- Oil-tight floor and lower long sides of a welded transformer tank; 300 a year. Heights are from its underside, other sizes from its centre.
- Ends: flat plates close it at ±622 mm lengthwise.
- Long sides: 1.5 mm steel walls lie against the outside at ±370 mm across, up to ±550 mm lengthwise. Their lower edges are 80 mm up and need a 10 mm lap.
- Below: cross channels at ±378 to ±438 mm lengthwise.
- On the floor: a 2,000 kg core on four feet, at ±410 mm lengthwise and ±200 mm across. Corner posts reach out to ±352 mm across.
- Beyond ±554 mm lengthwise, a hollow wing opens toward each side. Its floor is 69 mm up and must drain inward.
- Loads: 40 kPa of oil; each wall pushes its lap outward with 35 kPa × 500 mm = 17.5 N/mm. Factor 1.5 against yield. Outdoors, hot oil.

Oil pressure sets the plate. Between the sides and the channels the floor is a panel about 740 mm square. Taken as clamped, 8 mm plate has 0.308 × 0.04 × 740² / 8² = 105 MPa, against 157 allowed for S235. In 6 mm it would be 187. The walls' push bends the sides harder: 17.5 × 77 / (8² / 6) = 126 MPa, and the oil adds 13.

The blank is laser cut, and its long sides are bent up on a press brake. That saves two seams 1,244 mm long. The 10 mm inside radius ends 352 mm from the centre, so the corner posts stand on flat floor.

The sides are 90 mm high, which gives the walls their 10 mm lap. They would also dam the wings, so four notches 21 mm deep and 40 mm wide drain these to their floors. The feet stand over the channels, so the open floor doesn't carry the core.

The part in CadQuery (millimetres):

```python
"""Tray."""

import cadquery as cq

TANK_W, TANK_L = 740, 1260
PLATE = 8  # for 0.3 bar above the oil's head
HALF_W, HALF_L = TANK_W / 2, TANK_L / 2
OPEN_Y = HALF_L - PLATE
BASE_H = 140
TRAY_H, TRAY_BEND_R = 90, 10
FIN_H = 1000
LAP = 10  # the walls' lower edges overlap the tray's sides by this much
FIN_BOTTOM = BASE_H + TRAY_H - LAP
FIN_MID = FIN_BOTTOM + FIN_H / 2
WING_WALL = 4
WING_H = 1030
WING_FLOOR = FIN_MID - WING_H / 2 + WING_WALL
NOTCH_Y, NOTCH_W, NOTCH_R = 580, 40, 5
NOTCH_DEPTH = BASE_H + TRAY_H - WING_FLOOR

channel = (
    cq.Workplane("XY", origin=(0, 0, PLATE))
    .box(TANK_W - 2 * PLATE, 2 * OPEN_Y, TRAY_H, centered=(True, True, False))
    .edges("|Y and <Z")
    .fillet(TRAY_BEND_R)
)

notches = (
    cq.Workplane("YZ", origin=(-HALF_W, 0, TRAY_H))
    .pushPoints([(-NOTCH_Y, 0), (NOTCH_Y, 0)])
    .rect(NOTCH_W, 2 * NOTCH_DEPTH)
    .extrude(TANK_W)
    .edges("|X")
    .fillet(NOTCH_R)
)

tray = (
    cq.Workplane("XY")
    .box(TANK_W, 2 * OPEN_Y, TRAY_H, centered=(True, True, False))
    .edges("|Y and <Z")
    .fillet(TRAY_BEND_R + PLATE)
    .cut(channel)
    .cut(notches)
)

result = tray
```
